On top of a tall machine, service staff hold on to a small railing. This is the level bar between two of its uprights.

- The uprights are round, 27 mm in diameter, with centres 350 mm apart.
- A third upright of the same size meets the bar from below, 175 mm from either centre.
- Load: a person's pull of 1,000 N at the middle, in any direction.
- It is gripped by hand, often with gloves.
- Indoors, painted with the rest of the railing.
- 30 a year.

A round tube is comfortable to grip and equally strong in every direction. Using 27 mm, as for the uprights, with a 3.2 mm wall keeps one look and allows one tube stock.

A level pull of 1,000 N at mid-span gives 1,000 x 350 / 4 = 87.5 N m. The tube's section modulus is 1,278 mm³, so the stress is 68 MPa, comfortable for S235.

It is sawn to 342 mm, notched at both ends to the uprights' 13.5 mm radius, and welded in. Ends cut square, 323 mm apart to fit between the uprights' facing surfaces, would save an operation. But they touch only at top and bottom, and at the sides the gap grows to 13.5 mm, over four times the wall. No weld bridges that soundly, and this bar has to hold a person. The notches leave 323 mm at top and bottom and let the weld run close all round. Their tips stop 4 mm short of the uprights' centres, where they are 0.6 mm thick and the gap is no wider than that; drawn out to the full 350 mm, they would be feather edges that burn away. That joint is still the part's weak spot and wants a careful welder.

The notched bar can't go straight in from the side. It is put in tilted, turned level just above the third upright and slid down on to it. Corner to corner it measures 324 mm, so the two uprights are sprung about 1 mm apart as it turns.

CAD program (CadQuery, mm):

```python
"""Back rail."""

import cadquery as cq

RAILING_D = 27
RAILING_WALL = 3.2
RAILING_X = 1245
GATE_X = (670, 895)
NOTCH_TIP = 4  # the notches' tips end so far short of the uprights' centres; any longer, they would burn away in the weld

span = RAILING_X - GATE_X[1]

rail = (
    cq.Workplane("XZ", origin=(0, NOTCH_TIP, 0))
    .circle(RAILING_D / 2)
    .circle(RAILING_D / 2 - RAILING_WALL)
    .extrude(-(span - 2 * NOTCH_TIP))
)

# notched to the round uprights, so that the weld runs close all round
uprights = (
    cq.Workplane("XY")
    .pushPoints([(0, 0), (0, span)])
    .circle(RAILING_D / 2)
    .extrude(RAILING_D, both=True)
)

result = rail.cut(uprights)
```
